A drone's electronics bay needs a side wall for one of its quarters, which also holds two motor sockets. Datum: the bay's centre, on top of the floor plate.

- It stands between floor and deck, 47 mm apart, and must not carry the deck.
- Two 5 mm round posts hold it, at (9, -91) and (80.5, -16).
- A third 5 mm post stands outside it at (42.3, -54.3), with motor leads beside it.
- Two propellers outside, one above the other and 178 mm across, turn about (110.5, -122.5).
- Sockets, each 19 x 8 x 12 mm high, are glued in 1.5 mm above the floor plate, over openings in it at (44.0, -37.4) and (21.0, -62.1). Their long sides lie at 38 and 56 degrees to the x axis. Plugs are pushed up into them and pulled down by hand.
- Keep out grass and dust; dry weather.
- 100 pieces a year.

A curved wall with sleeves and pockets in one piece suits printing in PA12, and 100 a year pays for no mould.

The wall is 2 mm thick and bows inward round the propellers, about 101 mm from their axis in the middle and 107 mm at the post at (80.5, -16). That leaves 2 mm behind the outer post. A sleeve at each end, 8 mm outside with a 5.4 mm bore, slides over its post, so the wall needs no screws. A slim rib runs down each end beside the sleeve.

It is 46.7 mm high. The 0.3 mm gap makes sure that the deck rests on the posts and not on the print.

Two open pockets, 12 mm high with 1.8 mm walls, surround the sockets with 0.2 mm of play a side for glue. Left whole, the wall's inner face would run up to 0.3 mm into the one at (44.0, -37.4), 0.1 mm past the face of the socket. So the pockets' 19.4 x 8.4 mm openings are cut up through the wall's full height, which leaves the wall 1.7 mm thick there and lets the socket in from above. Both pockets merge into the wall, which takes the push and pull of the plugs.

The model, in build123d:

```python
"""Mirrored wall."""

import math
from build123d import *

MOTOR_X, MOTOR_Y = 110.5, 122.5
RING_T = 4
GUARD_T = 2
POST_D, STANDOFF_L, SPACER_L = 5, 37, 12
LEG_H = 38
PLATE_T = 2.5
SIDE_POST, END_POST = (9, 91), (80.5, 16)
WALL_R, WALL_T, SLEEVE_D, WALL_RIB_D, PRINT_GAP = 101, 2, 8, 2.4, 0.2
Z_LOWER = LEG_H + RING_T
Z_GUARD = Z_LOWER + STANDOFF_L
Z_UPPER = Z_GUARD + GUARD_T + STANDOFF_L
Z_FLOOR = Z_LOWER + SPACER_L
Z_BAY = Z_FLOOR + PLATE_T
Z_DECK = Z_UPPER - SPACER_L
Z_ROOF = Z_DECK - PLATE_T
BAY_H = Z_ROOF - Z_BAY
PRINT_H = BAY_H - 0.3  # the deck seats on the posts, never on a print
PLUG_W = 19
PLUG_H = 8
SOCKET_L = 12
PLUG_ANGLES = (7, -11)
PLUG_PROUD = 8


def polar(r, angle, x=0, y=0):
    return x + r * math.cos(math.radians(angle)), y + r * math.sin(math.radians(angle))


def from_motor(r, angle=0):
    """A point on the +y side, by its radius from the propellers' axis and its angle from the line at 225 degrees through that axis."""
    return polar(r, 225 + angle, MOTOR_X, MOTOR_Y)


POCKETS = [Plane((*from_motor(WALL_R + WALL_T + PLUG_H / 2 + 1, angle), -PLATE_T - PLUG_PROUD), x_dir=(*polar(1, 135 + angle), 0), z_dir=(0, 0, 1)) for angle in PLUG_ANGLES]


def make_wall():
    """The wall at +y, mirrored below to the brief's side, on two posts, with a rib down each end. Each pocket holds a motor's socket."""
    face = (polar(SLEEVE_D / 2 - 0.3, 17, *SIDE_POST), from_motor(WALL_R), polar(SLEEVE_D / 2 - 0.3, 74, *END_POST))
    back = (polar(SLEEVE_D / 2 - 0.3 - WALL_T, 17, *SIDE_POST), from_motor(WALL_R + WALL_T), polar(SLEEVE_D / 2 - 0.3 - WALL_T, 74, *END_POST))
    with BuildPart() as wall:
        with BuildSketch():
            with BuildLine():
                ThreePointArc(*face)
                ThreePointArc(*back)
                Line(face[0], back[0])
                Line(face[2], back[2])
            make_face()
            with Locations(SIDE_POST, END_POST):
                Circle(SLEEVE_D / 2)
                Circle(POST_D / 2 + PRINT_GAP, mode=Mode.SUBTRACT)
            with Locations(polar(SLEEVE_D / 2, 37, *SIDE_POST), polar(SLEEVE_D / 2, 54, *END_POST)):
                Circle(WALL_RIB_D / 2)
        extrude(amount=PRINT_H)
        with BuildSketch(*[pocket.offset(PLATE_T + PLUG_PROUD) for pocket in POCKETS]):
            RectangleRounded(PLUG_W + 2 * WALL_T, PLUG_H + 2 * WALL_T, 2.5)
        extrude(amount=SOCKET_L)
        with BuildSketch(*[pocket.offset(PLATE_T + PLUG_PROUD) for pocket in POCKETS]):  # cut to the top, as the wall's inner face runs into one opening
            Rectangle(PLUG_W + 2 * PRINT_GAP, PLUG_H + 2 * PRINT_GAP)
        extrude(amount=PRINT_H, mode=Mode.SUBTRACT)
    return wall.part


with BuildPart() as wall:
    add(make_wall())
    mirror(about=Plane.XZ, mode=Mode.REPLACE)

result = wall.part
```
